Four of these hang a camera mount under the deck of a small multirotor. Users fit them by hand, in the field.

- Foot: stands on a 1.5 mm floor, held by an M3 x 5 screw from below.
- Top: held in a rubber grommet with a 4 mm bore, 5.5 mm high, whose lower face is 53 mm above the floor. The part is pushed up through the rubber and must stay there without a nut or washer.
- The deck's edge passes 4 mm from the centre line and must not be touched.
- Pull: about 4 N each in a hard landing. The user also wants to tie a safety line to it.
- It must be possible to hold it against turning while the screw is tightened.
- 4,000 a year; light.

It is a slim round part with a thread in one end, so I turn it from 6061. The largest diameter is 5 mm, which leaves 1.5 mm to the deck's edge.

At the top, a neck 4 mm in diameter and 5.5 mm long fills the grommet exactly. Above it is a head of 5 mm, 1.5 mm thick and chamfered, small enough to push through the rubber. The same small step is all that holds it, so the pull-out force has to be tested.

Under the neck a 5 mm collar stops the rubber from sliding down. A 2 mm cross hole through this collar takes a pin to hold the post during tightening, and the safety line afterwards.

The shaft between collar and foot is reduced to 4.2 mm, which saves about 0.7 g. The foot stays at 5 mm round the M3 thread. The screw enters 3.5 mm, and the thread is 4.5 mm deep, so it cannot bottom.

The part in build123d (millimetres):

```python
"""Post, drawn upside down: the end of its head lies at z = 0, and the foot that stands on the floor at z = 60."""

from build123d import *

M2 = 2
M3 = 3
TAP_DRILL = {M2: 1.6, M3: 2.5}
TAP_RUN_OUT = 1.5  # of plain hole under a blind thread
THREAD_MOUTH = 0.15
LEAD_IN = 0.3
POST_L = 60
POST_D = 4.2
POST_COLLAR_D = 5
POST_NECK_D = 4
POST_STEPS = (1.5, 7, 10, 55)  # head, neck, collar, shaft
POST_CROSS_HOLE = 2
POST_THREAD = 4.5
ON_FLOOR = (Align.CENTER, Align.CENTER, Align.MIN)


def tapped_hole(d, depth, blind=False):
    """A thread with its lead-in, at the open locations."""
    CounterSinkHole(d / 2, d / 2 + THREAD_MOUTH, depth, counter_sink_angle=90)
    if blind:
        Hole(TAP_DRILL[d] / 2, depth + TAP_RUN_OUT)


head, neck, collar, shaft = POST_STEPS
with BuildPart() as post:
    Cylinder(POST_COLLAR_D / 2, POST_L, align=ON_FLOOR)
    chamfer(post.edges().filter_by(GeomType.CIRCLE), LEAD_IN)
    with BuildSketch(Plane.XZ):
        for diameter, start, end in ((POST_NECK_D, head, neck), (POST_D, collar, shaft)):
            with Locations((diameter / 2, start)):
                Rectangle(POST_COLLAR_D, end - start, align=Align.MIN)
    revolve(axis=Axis.Z, mode=Mode.SUBTRACT)
    with Locations((0, 0, POST_L)):
        tapped_hole(M3, POST_THREAD, blind=True)
    with Locations(Plane.YZ.shift_origin((0, 0, (neck + collar) / 2))):
        Hole(POST_CROSS_HOLE / 2)

result = post.part
```
